- Turns the input shaft of a classroom gear model by hand.
- Datum: the crank's back face, on the shaft's axis; places count toward the user.
- Shaft: 7.96 mm across, ending at 16 mm, with a flat 3.5 mm off its axis. An M5 × 10 screw bears on the flat at 8 mm.
- Behind the back face: a loose washer 28 mm across.
- Handle: a 40 mm grip, 11 mm across, on a pin with an M6 thread. A collar 4.5 mm long sits between crank and grip. The pin's thread reaches 10 mm back from the collar.
- The shaft's axis is 85 mm above the board; fingers round the grip need about 30 mm.
- Effort: 0.27 N m at the shaft in normal use, at no more than 10 N on the grip with friction. Stalled: 1.5 N m.
- Abuse: 100 N on the middle of the grip, any direction.
- 200 a year.

The grip sits at a radius of 47 mm: 0.27 N m then needs 5.7 N before friction, and the grip passes 32.5 mm above the board, so fingers fit.

A cranked arm would waste much bar, so it is sand-cast in iron and painted black. The arm's oval section gives draft on both sides of the parting plane. Hub and eye are faced, and both holes are made in one set-up, which keeps pin and shaft parallel.

The arm steps forward, so that the eye lies between 11.5 and 19.5 mm. With the collar, the grip starts 8 mm in front of the hub, and knuckles pass clear of it. The eye's 8 mm of M6 thread lets the pin stand 2 mm out behind.

The arm thins from 18 mm wide at the hub to 10 mm at the eye. A 100 N push toward the shaft bends it at about 50 MPa near the eye, which cast iron bears. The 23 mm hub gives the M5 screw 7.5 mm of thread.

CAD program (FreeCAD, mm):

```python
"""Crank."""

import FreeCAD as App
import Part
from FreeCAD import Vector

M5 = 5
M6 = 6
RIM_R = 1.5
INPUT_D = 8
CRANK_HUB_D, CRANK_HUB_L, CRANK_SCREW_AT = 23, 16, 8
CRANK_R, EYE_D, EYE_AT, EYE_L = 47, 12, 11.5, 8
ARM = [(6, 4.5, 7.5, 19), (13, 4.5, 7.5, 18), (20, 7.5, 8.5, 17), (27, 12, 8.5, 16), (33, 15.5, 8, 14), (40, 15.5, 7, 12), (46, 15.5, 6.5, 10)]  # radius, offset, thickness, width
PIN_THREAD = M6


def crank_casting():
    """Hub, cranked oval arm and eye, parted at y = 0."""
    sections = [
        Part.Wire(
            Part.Ellipse(
                Vector(radius, width / 2, offset),
                Vector(radius, 0, offset + thickness / 2),
                Vector(radius, 0, offset),
            ).toShape()
        )
        for radius, offset, thickness, width in ARM
    ]
    arm = Part.makeLoft(sections, True, False, False, 8)
    hub = Part.makeCylinder(CRANK_HUB_D / 2, CRANK_HUB_L)
    rim = [edge for edge in hub.Edges if edge.CenterOfMass.z > CRANK_HUB_L - 0.01]
    hub = hub.makeFillet(RIM_R, rim)
    eye = Part.makeCylinder(EYE_D / 2, EYE_L, Vector(CRANK_R, 0, EYE_AT))
    return hub.fuse(arm).fuse(eye)


screw_hole = Part.makeCylinder(
    M5 / 2, CRANK_HUB_D, Vector(0, 0, CRANK_SCREW_AT), Vector(0, 1, 0)
)
input_bore = Part.makeCylinder(INPUT_D / 2, CRANK_HUB_L + 2, Vector(0, 0, -1))
pin_hole = Part.makeCylinder(PIN_THREAD / 2, EYE_L + 2, Vector(CRANK_R, 0, EYE_AT - 1))

crank = crank_casting().cut(input_bore).cut(pin_hole).cut(screw_hole)

result = crank
Part.show(result)
```
